A 74 g battery pack, 37 mm wide and 18.6 mm deep, hangs against the underside of a small indoor robot's deck, and this piece holds it there from below. On either side of the pack stands a post of 10 x 5.6 mm, 43 mm from the other between centres and ending 20 mm below the deck, with a central pilot hole 1.75 mm wide and 6.5 deep; a foam pad of 30 x 10 x 2 mm goes between pack and strap. Allow 7 N downward for bumps, ten times the pack's weight, and expect the pack to be taken out for repairs; 300 are needed a year.

A flat bar across both posts is enough. It is 10 mm wide, like the posts and the pad, and 51 mm long, which leaves 4 mm beyond each screw's centre.

The posts end 1.4 mm below the pack, so the 2 mm pad is squeezed by 0.6 mm and takes up the pack's tolerance. With 7 N in the middle, a thickness of 4 mm gives 7 x 43 / 4 / 26.7 = 2.8 MPa, which PLA carries easily.

Tapping screws of 2.2 x 6.5 mm suit the pilot holes. Their heads sink into seats 4.8 mm wide and 2 deep, so nothing stands out below, and 4.5 mm of screw is left for the post. The bar is printed flat with the seats upward, without support or tooling.

CAD program (CadQuery, mm):

```python
"""Battery strap. Its face toward the battery is z = 0"""

import cadquery as cq

PACK_W = 37
PACK_PLAY = 0.2
PACK_STRAP_W = 10
PACK_STRAP_T = 4
PACK_STRAP_END = 4
PACK_POST_T, PACK_POST_R = 5.6, 1.5
SMALL_CLEAR_D = 2.7
SMALL_SEAT_D, SMALL_SEAT_DEPTH = 4.8, 2
PACK_POST_PITCH = PACK_W + 2 * PACK_PLAY + PACK_POST_T


def pair(x, pitch):
    return [(x, pitch / 2), (x, -pitch / 2)]


strap = (
    cq.Workplane("XY")
    .rect(PACK_STRAP_W, PACK_POST_PITCH + 2 * PACK_STRAP_END)
    .extrude(PACK_STRAP_T)
    .edges("|Z")
    .fillet(PACK_POST_R)
    .faces(">Z")
    .workplane(origin=(0, 0, PACK_STRAP_T))
    .pushPoints(pair(0, PACK_POST_PITCH))
    .cboreHole(SMALL_CLEAR_D, SMALL_SEAT_D, SMALL_SEAT_DEPTH)
)

result = strap
```
